- Closes the rear of a gripper's air cylinder; 7 bar inside.
- Positions in mm, z inward from the plane where the customer's centring disc may begin. Nothing may stand behind z 0.
- Bore: 65. From z 6.8 inward a low rib narrows it to 64.2, with a 30 degree flank.
- Retaining ring, DIN 472 for a 65 bore, at z 0 to 2.5: holds the cover against the pressure. Its lugs reach in to radius 26.7.
- O-ring, 62 x 1.5, seals to the bore.
- Piston at rest: its flat rear is at z 8, and a central screw head, 13 across, comes to z 3.
- Removed with circlip pliers for seal changes. Quantity 1,200 a year.

Air at 7 bar pushes this cover outward with 0.7 × π/4 × 65² = 2,320 N, all of it onto the retaining ring. A plain disc 4.5 mm thick, held at its edge, would see about 1.24 × 0.7 × (32.5/4.5)² = 45 MPa, low for 6061-T6. So that is the rim's thickness behind the ring.

Inside the ring there is free depth, and a 36 mm boss fills it up to z 0, well clear of the lugs. Only this boss gives a grip for pulling the cover. A pocket 18 mm across and 5 mm deep clears the screw head by 1 mm, and its 2 mm floor spans only those 18 mm. The inner face also keeps 1 mm from the piston.

The outside is 64.92 mm, and its inner edge stops on the rib's flank. The groove leaves the O-ring's 1.5 mm cord 1.15 mm of room. The cover is turned from bar and anodised.

The part in CadQuery (millimetres):

```python
"""Back cover."""

import cadquery as cq

LEAD_IN = 0.5
EDGE_BREAK = 0.3
RECESS_D = 65
CORD_GROOVE_W = 2
CORD_SPACE = 1.15
RING_T = 2.5
COVER_D, COVER_H = RECESS_D - 0.08, 7
COVER_BOSS_D = 36
COVER_POCKET_D, COVER_POCKET_DEPTH = 18, 5
COVER_ORING_Z = (RING_T + COVER_H) / 2
COVER_GROOVE_D = RECESS_D - 2 * CORD_SPACE


def turned(points):
    """Revolves an outline of (radius, height) about Z."""
    return cq.Workplane("XZ").polyline(points).close().revolve(360, (0, 0), (0, 1))


r, boss, pocket, e = COVER_D / 2, COVER_BOSS_D / 2, COVER_POCKET_D / 2, EDGE_BREAK
floor = COVER_H - COVER_POCKET_DEPTH
cover = turned([(0, 0), (boss - LEAD_IN, 0), (boss, LEAD_IN), (boss, RING_T), (r - e, RING_T), (r, RING_T + e), (r, COVER_H - e), (r - e, COVER_H),
                (pocket + e, COVER_H), (pocket, COVER_H - e), (pocket, floor), (0, floor)])
groove = (
    cq.Workplane("XY", origin=(0, 0, COVER_ORING_Z))
    .circle(r + 1)
    .circle(COVER_GROOVE_D / 2)
    .extrude(CORD_GROOVE_W / 2, both=True)
)

result = cover.cut(groove)
```
